- Two of these, one each side, link the rear eye of a van's leaf spring to the frame and let the spring lengthen.
- Datum: the upper pivot's axis. The spring eye's axis is 120 mm below it at half load.
- Both pivots are M14 bolts, 110 mm long, through sleeves that hold the pair 70 mm apart.
- The frame rail's underside is 20 mm above the datum.
- Laden, a spring carries at most 7 kN, half of it at this end. At 3 g that is 10.5 kN, shared by the pair, and it squeezes them.
- The link swings several degrees each way, all day.
- Exposed to stones and salt.
- 2,000 a year.

Each plate takes 5.25 kN between two pins, so a flat link with round ends is all it needs. I cut it by laser from 8 mm S355. Bare, it would rust in the salt, so its edges are broken and it is painted like the frame.

The holes are 120 mm apart and 14.5 mm wide for M14 bolts. The link is 38 mm wide. Beside a hole, 23.5 x 8 mm remain, which makes 28 MPa, and the bolt presses on the hole with 47 MPa. Those figures would allow a thinner plate. The 8 mm is for side forces in corners, which bend the pair between the bolts, and for a firm seat under the bolt heads.

The ends are rounded about the holes with 19 mm radius. The upper end therefore stays 1 mm below the level of the rail's underside at any angle of swing. The sleeve, two plates and the nut take 103 mm of the 110 mm bolt.

CAD program (CadQuery, mm):

```python
"""Shackle plate. The origin is midway between the holes, 60 mm below the upper pivot's axis; y runs along the link, z through its thickness."""

import cadquery as cq

RAIL_H = 100
RAIL_TOP = 690
RAIL_LOW = RAIL_TOP - RAIL_H
LEAF_EYE_Z = 450
SHACKLE_D = 40
SHACKLE_T = 8
SHACKLE_Z = RAIL_LOW - SHACKLE_D / 2

half = (SHACKLE_Z - LEAF_EYE_Z) / 2
link = (
    cq.Workplane("XY")
    .slot2D(2 * half + 38, 38, 90)
    .pushPoints([(0, -half), (0, half)])
    .circle(14.5 / 2)
    .extrude(SHACKLE_T)
)

result = link
```
